48,000 of these a year, 24 to a motor. They make up the rotor of a hybrid stepper with 200 full steps a turn.

The rotor has two packs of 6 mm each, with an axial magnet ring, 19 outside and 9.2 inside, between them. Both packs are bonded on one sleeve, 8.96 diameter, with a single keyway 2.52 wide whose floor is 3.85 from the axis. The teeth of one pack must stand half a tooth pitch from those of the other. We want one design of sheet for both packs. The stator's bore is 21, with teeth at the rotor's pitch and gaps of 0.78 between them. Torque is 0.14 N m at the most, and it falls quickly as the air gap grows. The field changes at up to 1,375 Hz. Packs are handled as units before bonding.

Two hundred steps from a two-phase hybrid need 50 teeth, 7.2° apart. I stamp the sheets from 0.5 mm M400-50A strip, twelve to a pack; thin insulated sheets keep eddy losses down at 1,375 Hz, and the number pays for a die.

The half-pitch offset comes from the key. It lies 1.8° off a tooth, so turning one pack over moves its teeth by 3.6°. Key and teeth are cut in one stroke, which fixes that angle. The key is 2.5 wide with its face 3.95 from the axis, in a 9 mm bore.

The finished outside is 20.88 mm, for an air gap of 0.06. Stamping alone won't hold that over a whole pack, so the teeth are ground once the rotor is bonded. A sheet stamped at 20.88 would leave nothing to grind, and every cut would widen the air gap, so I stamp it 0.2 larger, at 21.08 mm. The gaps are 0.78 wide and 0.65 deep as stamped; grinding leaves them 0.55 deep, matching the stator.

Four half-sheared pegs, 1.5 mm across and 0.25 high, press into the next sheet and hold the pack together. Their pits face the magnet, so nothing stands up against it.

CAD program (CadQuery, mm):

```python
"""Rotor lamination. The key lies a quarter of a pitch off a tooth, so two packs with their pits toward the magnet are half a pitch apart."""

import cadquery as cq

SHEET_T = 0.5
ROTOR_TEETH = 50
BORE_D = 21
TOOTH_GAP, TOOTH_DEPTH, AIR_GAP = 0.78, 0.55, 0.06
ROTOR_D = BORE_D - 2 * AIR_GAP
GRIND_STOCK = 0.2  # on the diameter, ground off once the rotor is bonded
LOCK_D = 1.5
LOCK_H = 0.25
LOCK_TIGHT = 0.02
ROTOR_LOCKS = [(x, y) for x in (-5, 5) for y in (-5, 5)]
ROTOR_BORE = 9
KEY_W = 2.5
KEY_A = 3.95


def interlocked(sheet, places):
    """A lamination with half-shears: each peg is pressed into the pit of the next sheet."""
    pegs = (
        cq.Workplane("XY", origin=(0, 0, SHEET_T))
        .pushPoints(places)
        .circle((LOCK_D + LOCK_TIGHT) / 2)
        .extrude(LOCK_H)
    )
    pits = cq.Workplane("XY").pushPoints(places).circle(LOCK_D / 2).extrude(LOCK_H)
    return sheet.union(pegs).cut(pits)


def rotor_outline(d):
    slots = (
        cq.Workplane("XY")
        .polarArray(ROTOR_D / 2, 90 / ROTOR_TEETH, 360, ROTOR_TEETH)
        .slot2D(2 * TOOTH_DEPTH, TOOTH_GAP)
        .extrude(SHEET_T)
    )
    return cq.Workplane("XY").circle(d / 2).extrude(SHEET_T).cut(slots)


def rotor_bore():
    key = (
        cq.Workplane("XY")
        .box(ROTOR_BORE, KEY_W, SHEET_T, centered=(False, True, False))
        .translate((KEY_A, 0, 0))
    )
    return cq.Workplane("XY").circle(ROTOR_BORE / 2).extrude(SHEET_T).cut(key)


sheet = rotor_outline(ROTOR_D + GRIND_STOCK).cut(rotor_bore())

result = interlocked(sheet, ROTOR_LOCKS)
```
